A fuse blade, 6 mm thick and 15 mm high, is pushed into this contact and drawn out again under load; it carries 160 A. The datum is the axis of the M5 screw that clamps the contact from behind, and the copper face it stands on. The blade lies 18 to 33 mm above that face, and its end stops 4.5 mm short of the axis at one end of the fuse and 1 mm short at the other. A clinch nut with a 6.4 mm shank takes the screw. A flat steel spring, 1.5 mm thick, lies 8 mm from the axis on the fuse side and presses both sides together through nibs 26 mm above the face. Guide ribs 22.3 mm apart stand 5 mm high, and a guard wall begins 10.8 mm from the axis. The gap at rest must be 3 to 5 mm. The need is 360,000 a year.

Copper carries the current and the steel spring gives the force, so the jaw may be soft ETP copper, 1.5 mm thick. A progressive die cuts and bends it, and silver plating keeps the contact faces good under wiping.

It is a lyre: a foot 22 mm wide, held from turning by the ribs, and two legs that lean in to a gap of 4.9 mm. The legs are 16 mm wide, together 48 mm², or 3.3 A/mm². Their faces close by a further 0.2 mm each over 8 mm of height, because a leg that bends from its foot tilts open; on the blade they then lie flat. The tips flare to a mouth of about 9 mm, which guides the blade in.

The heads overhang the legs by 3.75 mm toward the fuse, to reach more of the blade. The spring passes beneath this overhang, and its nibs sit in 2.5 mm holes. The foot has a 6.4 mm hole for the clinch nut.

The part in CadQuery (millimetres):

```python
"""Contact jaw. Lyre contact for the 6 x 15 blade of an NH00 fuse"""

import math

import cadquery as cq

CLIPS_APART, JAW_GAP = 62.5, 4.9  # 6 further apart than on a plain base, for the link's swing and two guard walls
JAW_Y = 42
CLINCH_HOLE = 6.4
JAW_T, JAW_R, JAW_W, JAW_FOOT, STEM_Y = 1.5, 2, 16, 11.5, -7
JAW_HEAD_Y, JAW_HEAD = CLIPS_APART / 2 - JAW_Y, 3.8  # the head overhangs the stem and begins under the waist
NIB_Y, NIB_Z, NIB_HOLE = STEM_Y - 1, 26, 2.5
JAW_X = (JAW_GAP + JAW_T) / 2
JAW_LEG = [(JAW_FOOT, JAW_T / 2), (JAW_X + 0.2, 22), (JAW_X, 30), (JAW_X + 2, 33.5)]  # the faces lean in, to lie flat on the middle of the blade
JAW_LINE = [(-x, z) for x, z in reversed(JAW_LEG)] + JAW_LEG


def across(y):
    """Sketches of (x, z); they extrude toward -Y."""
    return cq.Workplane("XZ", origin=(0, y, 0))


def square_to(direction):
    return cq.Vector(-direction.y, direction.x)


def bent(plane, line, thickness, radius, width):
    """A strip bent along a centre line, half its width to each side of the plane."""
    points = [cq.Vector(x, z) for x, z in line]

    # ends of the straight runs, each with its direction
    runs = [(points[0], (points[1] - points[0]).normalized())]
    for before, corner, after in zip(points, points[1:], points[2:]):
        u, v = (corner - before).normalized(), (after - corner).normalized()
        reach = (radius + thickness / 2) * math.tan(u.getAngle(v) / 2)
        runs += [(corner - u * reach, u), (corner + v * reach, v)]
    runs.append((points[-1], (points[-1] - points[-2]).normalized()))

    left = [p + square_to(d) * (thickness / 2) for p, d in runs]
    right = [p - square_to(d) * (thickness / 2) for p, d in reversed(runs)]

    section = plane.moveTo(right[-1].x, right[-1].y)
    for face in (left, right):
        section = section.lineTo(face[0].x, face[0].y)
        for start, end in zip(face[1:-1:2], face[2:-1:2]):
            section = section.lineTo(start.x, start.y).tangentArcPoint((end.x, end.y), relative=False)
        section = section.lineTo(face[-1].x, face[-1].y)
    return section.close().extrude(width / 2, both=True)


jaw = bent(across((JAW_HEAD_Y + STEM_Y + JAW_W) / 2), JAW_LINE, JAW_T, JAW_R, STEM_Y + JAW_W - JAW_HEAD_Y)

knee, waist = cq.Vector(*JAW_LEG[0]), cq.Vector(*JAW_LEG[1])
stem = (waist - knee).normalized()
stem_end = waist - stem * JAW_HEAD
square = square_to(stem) * JAW_T
half = [(p.x, p.y) for p in (stem_end + square, stem_end - square, cq.Vector(2 * JAW_FOOT, -1))]
jaw = jaw.cut(
    across(STEM_Y)
    .polyline(half + [(-x, z) for x, z in reversed(half)])
    .close()
    .extrude(JAW_W)
)

jaw = jaw.cut(cq.Workplane("XY").circle(CLINCH_HOLE / 2).extrude(JAW_T))
jaw = jaw.cut(
    cq.Workplane("YZ")
    .center(NIB_Y, NIB_Z)
    .circle(NIB_HOLE / 2)
    .extrude(JAW_FOOT, both=True)
)

result = jaw
```
